Inside a robot's outer arm a carriage runs up and down close to the motor cables. We want a wall on each side to keep them apart, and one part number for both sides.

Distances: x forward from the elbow axis, y from the arm's middle, z up from the inner arm's top.

- Fixing: an upright with side faces at y = ±15. It is solid only for x = 26 to 32.
- Carriage: 31 mm wide from x = 62 forward to x = 125, narrowing to 23 mm behind x = 54.
- Below: a brake, top at z = 44, x = 46 to 87; then the tool motor, top at z = 52, from x = 88 on.
- Cables: one layer, 3.2 mm thick, outside the wall, crossing x = 72 at z = 79 to 86. They must be tied there.
- Covers: inside faces at y = ±30.

The only load is the cables' tug. No edge may cut them. That makes 800 guards a year.

A thin wall with hardly any load suits 1 mm aluminium 5052, laser-cut and then joggled. Tumbling takes the sharp edges off, and the corners have a 3 mm radius.

The foot lies on the upright with two M2 screws at x = 29, where there is metal to tap. Straight on from there it would touch the carriage, so a 30° joggle moves the wall out by 4 mm. Its inner face at y = 19 clears the carriage by 3.5 mm, and 10 mm remain outside for the cables.

The outline is symmetrical about mid-height, z = 82.5. Turned over, the same piece therefore fits the other side. It is 73 mm high over the brake. From x = 86 it narrows to 59 mm, so its lower edge rises from 46 to 53 mm and passes over the tool motor.

Two holes 10.5 mm apart at x = 72 take a cable tie round the flat layer.

The part in CadQuery (millimetres):

```python
"""Cable guard, drawn with its foot on the upright's face at y = +15; turned over, it serves the other side.
Here forward is -x, and z runs from the guard's mid-height, 82.5 above the inner arm's top."""

import math
import cadquery as cq

CLEAR = {2: 2.4, 2.5: 2.9, 3: 3.4, 4: 4.5, 5: 5.5}
COVER_W = 62
UPRIGHT_W = 30
GUARD_T = 1
GUARD_Y = 19
GUARD_H = 73
GUARD_CORNER = 3
GUARD_REAR, GUARD_BEND_X, GUARD_ANGLE, GUARD_STEP_X, GUARD_FRONT, GUARD_FRONT_H = -25, -41, 30, -86, -121, 59  # lower at the front, over the tool motor
GUARD_SCREWS, GUARD_TIE_X, GUARD_TIE_SPAN = [(-29, -25), (-29, 25)], -72, 10.5
GUARD_HOLES = [*((x, z, CLEAR[2]) for x, z in GUARD_SCREWS), *((GUARD_TIE_X, s * GUARD_TIE_SPAN / 2, CLEAR[3]) for s in (-1, 1))]


def guard_plan():
    """A cable guard from the side."""
    edge = [(GUARD_REAR, GUARD_H / 2), (GUARD_STEP_X, GUARD_H / 2), (GUARD_STEP_X, GUARD_FRONT_H / 2), (GUARD_FRONT, GUARD_FRONT_H / 2)]
    plan = (
        cq.Workplane("XZ")
        .polyline([*edge, *[(x, -z) for x, z in edge[::-1]]])
        .close()
        .extrude(-COVER_W)
        .edges("|Y")
        .fillet(GUARD_CORNER)
    )
    for x, z, d in GUARD_HOLES:
        plan = plan.cut(cq.Workplane("XZ").center(x, z).circle(d / 2).extrude(-COVER_W))
    return plan


foot, run, mitre = UPRIGHT_W / 2, (GUARD_Y - UPRIGHT_W / 2) / math.tan(math.radians(GUARD_ANGLE)), GUARD_T * math.tan(math.radians(GUARD_ANGLE / 2))
inner = [(GUARD_BEND_X, foot), (GUARD_BEND_X - run, GUARD_Y)]
outer = [(x + mitre, y + GUARD_T) for x, y in inner]
part = (
    cq.Workplane("XY", origin=(0, 0, -GUARD_H))
    .polyline([(GUARD_REAR, foot), (GUARD_REAR, foot + GUARD_T), *outer, (GUARD_FRONT, GUARD_Y + GUARD_T), (GUARD_FRONT, GUARD_Y), *inner[::-1]])
    .close()
    .extrude(2 * GUARD_H)
)
for (a, b), radius in (((outer[0], inner[1]), GUARD_T), ((inner[0], outer[1]), 2 * GUARD_T)):
    corners = cq.selectors.NearestToPointSelector((*a, 0)) + cq.selectors.NearestToPointSelector((*b, 0))
    part = part.edges("|Z").edges(corners).fillet(radius)

result = part.intersect(guard_plan())
```
